This is the mouth of a robot that rides on wood pellets and sucks them up. It closes the bottom of the robot's central body. Heights are from the body's bottom face, upward positive.

- The body has a recess 90 mm across, 3 mm deep, with three M3 threads on a 36.5 mm radius, 120° apart.
- A suction tube, 50 mm outside and 47 mm inside, ends at +3 mm. Its O-ring lies in a 53.2 mm pocket that is open at the bottom and must be closed.
- Pellets must meet no step on the way up.
- Brush tips reach to −50 mm and must dig in first. Below the body, stay within 120 mm diameter.
- The robot may be set down on the mouth: 200 N upward.
- Abrasive dry dust; the part must be earthed through the body.
- 300 a year.

The mouth must stand well below the body but above the brush tips, so I end it at −24 mm, 26 mm short of them. It's turned from 6061 bar: metal carries the earth to the body, and a round part needs no tooling at 300 a year.

A 3 mm flange, 89.8 mm across, fills the recess. Its flat top stops the tube and closes the O-ring's pocket. Set-down load goes from flange to body, so three M3 screws in 3.4 mm holes only hold the part up.

The bore is 47 mm, the same as the tube's. Over the lowest 12 mm it opens to 51 mm, which leads pellets in. The outside is 55 mm, so the wall is 4 mm above and 1.5 mm at the chamfered rim. A 2 mm radius joins neck and flange.

The part in CadQuery (millimetres):

```python
"""Nozzle."""

import cadquery as cq

TUBE_D = 50
TUBE_WALL = 1.5
NOZZLE_D, NOZZLE_L, NOZZLE_FLANGE_D, NOZZLE_FLANGE_T, NOZZLE_SCREW_R = 55, 24, 90, 3, 36.5
C = 0.5
R = 2

bore, mouth, rim = TUBE_D / 2 - TUBE_WALL, -NOZZLE_L, NOZZLE_FLANGE_D / 2 - 0.1

nozzle = (
    cq.Workplane("XZ")
    .moveTo(TUBE_D / 2 + 0.5, mouth)
    .lineTo(NOZZLE_D / 2 - C, mouth)
    .lineTo(NOZZLE_D / 2, mouth + C)
    .lineTo(NOZZLE_D / 2, -R)
    .tangentArcPoint((NOZZLE_D / 2 + R, 0), relative=False)
    .lineTo(rim, 0)
    .lineTo(rim, NOZZLE_FLANGE_T - C)
    .lineTo(rim - C, NOZZLE_FLANGE_T)
    .lineTo(bore, NOZZLE_FLANGE_T)
    .lineTo(bore, mouth + 12)
    .close()
    .revolve(360, (0, 0), (0, 1))
)

screw_holes = (
    cq.Workplane("XY")
    .polarArray(NOZZLE_SCREW_R, 0, 360, 3)
    .circle(3.4 / 2)
    .extrude(NOZZLE_FLANGE_T)
)

result = nozzle.cut(screw_holes)
```
